- Overload coupling in a toy robot's shoulder. A crank swings the arm through this part; when a child forces the arm, it must slip at about 0.15 N m and catch again.
- Datum: the shoulder axis, at the crank's flat face.
- That face has 12 radial notches with 90° flanks, 0.9 deep, from 4.4 to 7.4 mm radius.
- The arm's spindle passes through: 6.3 round, with two flats 4.85 apart. This part must turn with it and slide along it.
- A coil spring, 8.8 outside and 7.0 inside, pushes it at the crank. It is 12.6 long when free, its far end is held 12 from the datum, and its rate is 4.4 N/mm.
- A pushrod's fork passes 8 mm from the axis.
- Dry, acetal crank. 200,000 a year.

Spring and notches are given, so the disc's thickness and teeth decide the torque. Ridges 0.85 high with 90° flanks would fill the notches, and a disc 2.5 thick would squeeze the spring by 3.1, to 13.6 N. As the ridges rode out, this would rise to 13.6 + 0.85 × 4.4 = 17.3 N. Ridges and notches have parallel sides, so under torque they meet only at the ridges' outer ends, 7.1 from the axis. With friction of 0.2, such ridges alone would slip at 17.3 × 7.1 × tan 56.3° = 184 N mm, or 0.18 N m.

But the torque also presses the disc on the corners of the spindle's flats, only 2.0 from the axis, and friction there holds it back as it slides. For each N mm, ridges of 90° would push it back with 1 / (7.1 × tan 56.3°) = 0.094 N, but the flats hold it with 0.2 / 2.0 = 0.1 N. Such a disc would thus lock, however hard the arm is forced. Even with friction of 0.15 it would slip only at 0.6 N m, four times the torque it should.

So the ridges are 0.31 high with 140° flanks, and the disc is 3.5 thick. Such ridges are 1.7 wide and still enter the notches, 1.8 wide at the mouth, whose edges then ride up slopes of 20°. The spring, squeezed by 4.41 at the top, gives 19.4 N, and the slip torque is 19.4 / (1 / (7.1 × tan 31.3°) − 0.2 / 2.0) = 147 N mm, or 0.15 N m. Friction of 0.25 would raise it to 0.23 N m, so it has to be measured on the first mouldings, and the thickness trimmed to suit. At friction of 0.35, which dry acetal on acetal can reach, the disc would lock whatever its thickness, and the ridges would have to be lower still.

Four ridges are enough. They stand at 90°, so they drop into the twelve notches every 30°, and each carries about 5 N at 0.15 N m. They run from 4.6 to 7.1 mm radius, inside the notches' ends.

The disc is 15 across, which leaves 0.5 to the passing fork, and 3.5 thick. Its back is flat for the spring and takes the gate. The hole is 6.4 round with flats 4.95 apart: loose enough to slide while no torque presses on the flats, and unable to turn on the spindle.

Acetal suits teeth that slide under load without grease, and moulding forms ridges and hole in one shot.

CAD program (build123d, mm):

```python
"""Detent disc."""

from functools import cache
from math import dist, radians, tan
from build123d import *

X = Vector(1, 0, 0)
Y = Vector(0, 1, 0)
CUT = Mode.SUBTRACT


def across(way, point=(0, 0), level=0.0):
    """The plane square to way, level along it, with its origin on point: (y, z), (x, z) or (x, y)."""
    k = [abs(v) for v in way].index(1)
    origin = Vector(*point[:k], 0, *point[k:])
    return Plane(origin + way * level, x_dir=Y if way.X else X, z_dir=way)


def turned(plane, profile, radius=0.0):
    """A body of revolution about the plane's normal, from (radius, height) points; radius rounds its outer corners."""
    face = Face(Wire.make_polygon([(r, 0, h) for r, h in profile]))
    if radius:
        face = face.fillet_2d(radius, [v for v in face.vertices() if any(dist((v.X, v.Z), p) < 1e-6 for p in profile[2:-1])])
    return plane.location * Solid.revolve(face, 360, Axis.Z)


def peg(plane, d, start, end, draft=0.0):
    """A round along the plane's normal: d across at start, and wider by its draft toward end."""
    return turned(plane, [(0, start), (d / 2, start), (d / 2 + abs(end - start) * tan(radians(draft)), end), (0, end)])


def sketch(outline, way, level=0.0):
    """A face square to way from corners (a, b) or (a, b, radius)."""
    spots = [across(way, corner[:2], level).origin for corner in outline]
    face = Face(Wire.make_polygon(spots))
    for spot, corner in zip(spots, outline):
        if len(corner) > 2 and corner[2] > 0:
            face = face.fillet_2d(corner[2], [v for v in face.vertices() if (Vector(v) - spot).length < 1e-6])
    return face if face.normal_at().dot(way) > 0 else -face


def prism(outline, way, start, end, draft=0.0):
    """An outline drawn at start and extruded along way to end, narrowing by its draft."""
    face, run = sketch(outline, way, start), way * (end - start)
    return Solid.extrude_taper(face if end > start else -face, run, draft) if draft else Solid.extrude(face, run)


SPINDLE_D = 6.4
SPINDLE_FLATS = 4.8
DETENT_T = 3.5
DETENT_HIGH = 0.31
DETENT_FLANKS = 140  # ridges of 90 degrees would lock, as friction on the spindle's flats holds the disc


def ridges(count, radii, high, level, way, flanks=90):
    """Radial ridges, with flanks degrees between their sides, that stand toward way on the face at level: the teeth of a slip clutch, or their notches."""
    foot = (high + 0.2) * tan(radians(flanks / 2))
    ridge = prism([(-foot, level - 0.2 * way), (foot, level - 0.2 * way), (0, level + high * way)], X, *radii)
    return [ridge.rotate(Axis.Z, 360 * k / count) for k in range(count)]


@cache
def make_detent_disc():
    with BuildPart() as disc:
        add([peg(Plane.XY, 15, -DETENT_T, 0), *ridges(4, (4.6, 7.1), DETENT_HIGH, 0, 1, DETENT_FLANKS)])
        with BuildSketch(Plane.XY.offset(1)):
            Circle(SPINDLE_D / 2)
            Rectangle(10, SPINDLE_FLATS + 0.15, mode=Mode.INTERSECT)
        extrude(amount=-5, mode=CUT)
    return disc.part


result = make_detent_disc()
```
